A heat press's lower bed can be exchanged; it stands on a spigot of 39.8 mm diameter that drops into this part. The part sits under a carrier plate and is centred on a 41 mm hole in it. The spigot ends 56 mm below the carrier's underside. Measured up from that end, it has full-diameter lands at 3 to 11 mm and from 40 mm upward, with a coned groove between. Two screws press into the groove and must find their threads here: M10 from the front at 24 mm and M8 from the left at 19 mm. The M8 may push with 10 kN. A surrounding tube leaves 94 mm. Yearly quantity: 400.

The spigot needs a close bore and the screws need thread, so one thick wall provides both. I make it from steel tube, S235, 60 mm outside, bored to 40 mm. The upper end is faced in the same setting as the bore, so that the sleeve stands square when it is welded under the carrier.

The bore leaves 0.1 mm a side round the spigot, enough to drop it in by hand. The 56 mm length reaches down to the spigot's end. The bore's far side therefore backs both lands, one below the screws and one above, and clamping does not tilt the bed.

The 10 mm wall is tapped right through, M10 at 24 mm and M8 at 19 mm from the lower end. With 10 kN on the M8, and half of its 8 x 10 mm thread cylinder counted, the shear is about 80 MPa.

The part in CadQuery (millimetres):

```python
"""Spigot sleeve."""

import cadquery as cq

PLATE_T = 8
BED_Z = 218
CARRIER_Z = BED_Z - 2 * PLATE_T
SLEEVE_D, SLEEVE_BORE = 60, 40  # it carries both screws, and backs the spigot above and below their tips
SPIGOT_L = 64
LOCK_Z = 170
CLAMP_Z = 165
SPIGOT_Z = BED_Z - PLATE_T - SPIGOT_L

outer = SLEEVE_D
inner = SLEEVE_BORE
foot = SPIGOT_Z
lock_hole = 10
clamp_hole = 8

tube = cq.Workplane("XY").circle(outer / 2).circle(inner / 2).extrude(CARRIER_Z - foot)
tube = tube.cut(
    cq.Workplane("YZ", origin=(0, 0, LOCK_Z - foot)).circle(lock_hole / 2).extrude(outer)
)
tube = tube.cut(
    cq.Workplane("XZ", origin=(0, 0, CLAMP_Z - foot)).circle(clamp_hole / 2).extrude(outer)
)

result = tube
```
